Rinsed laboratory tubes, 29 mm in diameter, 27 mm inside and 115 mm long, are put upside down by hand on pegs to drain; this bar holds six such pegs in a row. Each peg has a foot 7.01 mm in diameter and 12 mm long below a 9.5 mm shoulder, stands 72 mm high and may be knocked sideways with 50 N. The bar lies on a plate 9.5 mm thick and 460 mm long, which has M5 threads 205 mm to either side of the bar's middle, and it gets wet with traces of acid. Two go into each machine, 24 a year.

A peg needs more depth than the plate below can give, so the bar supplies it. At 15 mm thick it takes the whole 12 mm foot with 3 mm to spare. The holes are reamed to 6.98 mm for a press fit of 0.03 mm, go right through, and have a small lead-in at the top.

A pitch of 64 mm leaves 35 mm between tubes, room for fingers. The outer pegs then stand 45 mm from the fixing screws, so a key still reaches these past a tube.

A 50 N knock at the peg's tip, 87 mm above the plate, tips the 20 mm wide bar with 4.4 N m. Even if one M5 screw took it all, it would see only 435 N, still little for an M5. The heads sink 6 mm into counterbores. The bar is milled from aluminium, 440 mm long, and anodised against the acid.

The bar's width lets a tube drain: the tube is longer than the peg, so its 29 mm rim comes to stand on the flat top, which at 30 mm wide would close the whole mouth. At 20 mm, the tube's bore overhangs the bar by 3.5 mm on each side, and the water runs out there.

The part in CadQuery (millimetres):

```python
"""Peg bar."""

import cadquery as cq

SIDES = (-1, 1)
CLEAR = {3: 3.4, 4: 4.5, 5: 5.5, 6: 6.6, 8: 9, 12: 13}
COUNTERBORE = {3: 6.2, 4: 7.5, 5: 9.5, 6: 11}
LEAD_IN = 0.5
PIN_PITCH = 64
PIN_COUNT = 6
PIN_BAR = (440, 20, 15)  # narrower than a tube's bore of 27, so that a tube standing on it drains
PIN_BAR_SCREW = 205
PIN_FOOT = (7.01, 12, 6.98)

long, wide, high = PIN_BAR
result = (
    cq.Workplane("XY")
    .box(long, wide, high, centered=(True, True, False))
    .faces(">Z")
    .workplane()
    .rarray(PIN_PITCH, 1, PIN_COUNT, 1)
    .cskHole(PIN_FOOT[2], PIN_FOOT[2] + 2 * LEAD_IN, 90)
    .faces(">Z")
    .workplane()
    .pushPoints([(s * PIN_BAR_SCREW, 0) for s in SIDES])
    .cboreHole(CLEAR[5], COUNTERBORE[5], 6)
)
```
